A welding robot stands on a steel column, and this part spreads its load to a concrete workshop floor.

Datum: the column's centre.
- Column: square steel tube, 250 mm outside with 8 mm walls.
- Floor: M16 anchors, placed where this part wants them. A socket must fit over each nut beside the column.
- Floor space: 600 mm square.
- Weight of the whole robot: 308 kg.
- Tipping moment at the floor up to 3.6 kN m, in any direction and reversing, when the arm accelerates upright. Twist from the base drive up to 1.1 kN m.
- Indoor floor with dust and spatter.
- 400 a year.

Tipping decides the size. Four anchors on a 420 mm square take 3,600 / 0.42 = 8.6 kN on the pulled side. Along a diagonal, one anchor may take 3,600 / 0.594 = 6.1 kN. The plate is 500 mm square, which leaves 40 mm outside each anchor and stays well within the floor space.

From the column's face to the anchor row is 85 mm, enough for a socket. There the plate bends with 8.6 kN × 85 mm = 731 N m. If only the column's 250 mm width carries it, 20 mm of thickness gives 731,000 / (250 × 20² / 6) = 44 MPa, which suits reversing load on S235 beside the weld that holds the column.

Ribs would allow a thinner plate but add parts, welds and places where dust collects. One laser-cut plate has its 18 mm holes and 20 mm corners from the same cut. A 1 mm chamfer takes the sharp edge off the top rim before painting.

CAD program (build123d, mm):

```python
"""Pedestal foot."""

import math
from build123d import *

CLEAR = {3: 3.4, 4: 4.5, 5: 5.5, 6: 6.6, 8: 9, 10: 11, 16: 18}


def square(width, height, centre=(0, 0)):
    return [(centre[0] + u * width / 2, centre[1] + v * height / 2) for u, v in ((-1, -1), (1, -1), (1, 1), (-1, 1))]


def box(u0, v0, u1, v1, r):
    return [(u0, v0, r), (u1, v0, r), (u1, v1, r), (u0, v1, r)]


def outline(corners, inset=0):
    """The face inside corners (u, v, radius), which run anticlockwise, less an inset all round."""
    bends = []
    for before, (u, v, r), after in zip([corners[-1], *corners], corners, [*corners[1:], corners[0]]):
        here = Vector(u, v)
        a, b = (here - Vector(before[:2])).normalized(), (Vector(after[:2]) - here).normalized()
        turn = math.atan2(a.cross(b).Z, a.dot(b))
        side, inward = math.copysign(1, turn), Vector(-a.Y - b.Y, a.X + b.X).normalized()
        here += inward * (inset / math.cos(turn / 2))
        r = max(r - side * inset, 1) if r else 0
        run = r * abs(math.tan(turn / 2))
        bends.append((here - a * run, here + inward * (side * r * (1 / math.cos(turn / 2) - 1)), here + b * run))
    edges = []
    for bend, following in zip(bends, [*bends[1:], bends[0]]):
        if (bend[0] - bend[2]).length > 1e-6:
            edges.append(Edge.make_three_point_arc(*bend))
        if (following[0] - bend[2]).length > 1e-6:
            edges.append(Edge.make_line(bend[2], following[0]))
    return Face(Wire(edges))


def flat_plate(corners, thickness, spots, screw):
    """A cut plate with clearance holes."""
    with BuildPart() as plate:
        with BuildSketch():
            add(outline(corners))
            with Locations(spots):
                Circle(CLEAR[screw] / 2, mode=Mode.SUBTRACT)
        extrude(amount=thickness)
    return plate.part


PLATE_T = 20
PEDESTAL_FOOT, ANCHORS = box(-250, -250, 250, 250, 20), square(420, 420)
PLATE_EDGE = 1

with BuildPart() as foot:
    add(flat_plate(PEDESTAL_FOOT, PLATE_T, ANCHORS, 16))
    chamfer(foot.faces().sort_by(Axis.Z)[-1].outer_wire().edges(), PLATE_EDGE)

result = foot.part
```
